Air that has cooled a magnetron is to be led down into the heating cell, where it dries the space above the asphalt. Heights are from the roof of the array, distances from the waveguide's axis.

Below, the part is joined to an aluminium flange whose top is at 10.5 mm. The flange has an opening of 36 x 76 mm, its long side across, centred at 69 mm. Above, the magnetron's underside is at 202 mm; leave at least 5 mm, as it is drawn out sideways. The waveguide's wall is at 24 mm and the flange ends at 95 mm.

A silicone hose of 8 mm takes some of the air to keep a sensor's lens clean. It leaves on one narrow side, at a height of 74 mm. The air is warm and its pressure is that of a small fan. We build 160 a year.

The flange's opening decides the section: a 40 x 80 x 2 mm rectangular tube has a bore of exactly 36 x 76 mm, so the air meets no step. It stands between 49 and 89 mm from the waveguide's axis, clear of the wall and inside the flange's edge, which leaves room to weld.

Aluminium 6063 is the usual alloy for extruded tube and welds to the flange. Sawing it to length saves the folding and the long seam of a sheet duct.

The length is 181.5 mm. The open mouth then lies 10 mm under the magnetron, which can slide out over it. An 8 mm hole for the hose is drilled in a jig through one narrow wall only, 63.5 mm above the foot.

The part in build123d (millimetres):

```python
"""Short duct. It lies along x with the origin at its middle: the foot is at -x, the open mouth at +x, and the hose's hole in the +z wall."""

import math
from functools import cache
from build123d import *

def tan(degrees): return math.tan(math.radians(degrees))


TUBE_R = 4
GUIDE_H = (402, 262)
FLANGE_T = 9
GASKET_GAP = 1.5
FLANGE_TOP = GASKET_GAP + FLANGE_T
BACKSHORT = 20
DUCT_TUBE = (40, 80, 2)
DUCT_GAP = 50
PURGE_D = 8
PURGE_Z = 74
X, Y, Z = Vector(1, 0, 0), Vector(0, 1, 0), Vector(0, 0, 1)
WAY, CUT = {"x": X, "y": Y, "z": Z}, Mode.SUBTRACT


def across(axis, level):
    """The sketch plane square to an axis; it reads (y, z), (x, z) or (x, y)."""
    return {"x": Plane.YZ.offset(level), "y": Plane.XZ.offset(-level), "z": Plane.XY.offset(level)}[axis]


def pull(sketch, axis, span, mode=Mode.ADD):
    extrude(sketch.sketch, max(span) - min(span), dir=WAY[axis], mode=mode)


def prism(axis, span, corners, mode=Mode.ADD):
    """An extruded outline; a corner's third number is its radius."""
    with BuildSketch(across(axis, min(span))) as s:
        Polygon(*[c[:2] for c in corners], align=None)
        for c in corners:
            if len(c) == 3:
                fillet(s.vertices().sort_by_distance((*c[:2], 0))[0], c[2])
    pull(s, axis, span, mode)


def pads(axis, span, size, centres=((0, 0),), r=0, mode=Mode.ADD):
    with BuildSketch(across(axis, min(span))) as s:
        with Locations(*centres):
            RectangleRounded(*size, r) if r else Rectangle(*size)
    pull(s, axis, span, mode)


def rounds(axis, span, d, centres=((0, 0),), mode=Mode.ADD):
    with BuildSketch(across(axis, min(span))) as s:
        with Locations(*centres):
            Circle(d / 2)
    pull(s, axis, span, mode)


def holes(axis, span, d, centres=((0, 0),)):
    rounds(axis, span, d, centres, CUT)


def tube(section, length, mitres=(0, 0), r=TUBE_R):
    """Box section along x about the origin, its width along y; the ends are mitred about z."""
    w, h, wall = section
    reach = (-length / 2 - w, length / 2 + w)
    pads("x", reach, (w, h), r=r)
    pads("x", reach, (w - 2 * wall, h - 2 * wall), r=max(r - wall, 0), mode=CUT)
    prism("z", (-h, h), [(end * length / 2 + side * 0.55 * w * tan(mitres[end > 0]), side * 0.55 * w) for end, side in ((-1, -1), (1, -1), (1, 1), (-1, 1))], Mode.INTERSECT)


DUCT_L = [height - BACKSHORT - DUCT_GAP - FLANGE_TOP for height in GUIDE_H]


def duct(length):
    tube(DUCT_TUBE, length, r=0)
    holes("z", (0, DUCT_TUBE[1]), PURGE_D, [(PURGE_Z - FLANGE_TOP - length / 2, 0)])


@cache
def make_short_duct():
    with BuildPart() as p:
        duct(DUCT_L[1])
    return p.part


result = make_short_duct()
```
